In the dry tail of an underwater vehicle, a 0.95 kg motor has to be held on the hull's axis, in front of a step face with a 118 mm bore ahead of it, a 103 mm opening and four M3 threads on a 111 mm circle at 45°. The motor is 57 mm square with a 38.1 mm pilot and four M4 threads, 9 mm deep, on a 47.14 mm square; it gives up to 1.0 N m and must shed its heat to the hull. A circuit board ahead of the motor stands on four pillars with M3 studs 5 mm long, 66 mm apart across and 28 mm in height, and one servo lead comes forward past each flank of the motor. Production is 30 a year.

Everything here attaches along one axis, so a flat round plate does the job. It is 117.8 mm across, which centres it in the 118 mm bore, and its rim lies on the step face outside the 103 mm opening.

Torque asks little: 1.0 N m on the 111 mm circle is 4.5 N for each screw. The 6 mm thickness is there for the threads, as it takes the pillars' 5 mm studs in full. An M4 x 12 screw from behind then reaches 6 mm into the motor.

The pilot's bore is 38.15 mm, so the motor centres on the plate and not on its screws. Four 16 mm holes on a 78 mm circle pass the servo leads. Their inner edges lie 2.5 mm outside the motor's flanks.

I use 6061-T6, which leads the motor's heat to the step face. One side of the plate gives access to every bore and hole, so it is milled in a single setting.

The part in FreeCAD (millimetres):

```python
"""Motor mount."""

from math import cos, radians, sin
import FreeCAD as App
import Part
from FreeCAD import Vector


def circle_of(d, count, first=0):
    return [(d / 2 * cos(radians(first + 360 * i / count)), d / 2 * sin(radians(first + 360 * i / count))) for i in range(count)]


def corners_of(length, width):
    return [(i * length / 2, j * width / 2) for i, j in ((1, 1), (-1, 1), (-1, -1), (1, -1))]


CLEAR = {3: 3.4, 4: 4.5}
MOUNT_SCREWS = circle_of(111, 4, 45)
MOUNT_D, MOUNT_THICK, MOUNT_LEAD_HOLES, MOUNT_LEAD_HOLE = 117.8, 6, circle_of(78, 4), 16
MOTOR_PILOT = 38.1
MOTOR_SCREWS = corners_of(47.14, 47.14)
MOUNT_BORE = MOTOR_PILOT + 0.05
TAIL_BOARD_HOLES = corners_of(66, 28)


def spots(points, z=0):
    return [Vector(x, y, z) for x, y in points]


def drilled(shape, places, d, depth):
    """Holes down the z of each place."""
    return shape.cut([Part.makeCylinder(d / 2, depth, place, Vector(0, 0, -1)) for place in places])


mount = Part.makeCylinder(MOUNT_D / 2, MOUNT_THICK)
mount = drilled(mount, [Vector(0, 0, MOUNT_THICK)], MOUNT_BORE, MOUNT_THICK)
mount = drilled(mount, spots(MOTOR_SCREWS, MOUNT_THICK), CLEAR[4], MOUNT_THICK)
mount = drilled(mount, spots(MOUNT_SCREWS, MOUNT_THICK), CLEAR[3], MOUNT_THICK)
mount = drilled(mount, spots(MOUNT_LEAD_HOLES, MOUNT_THICK), MOUNT_LEAD_HOLE, MOUNT_THICK)
mount = drilled(mount, spots(TAIL_BOARD_HOLES, MOUNT_THICK), 3, MOUNT_THICK)

result = mount
Part.show(result)
```
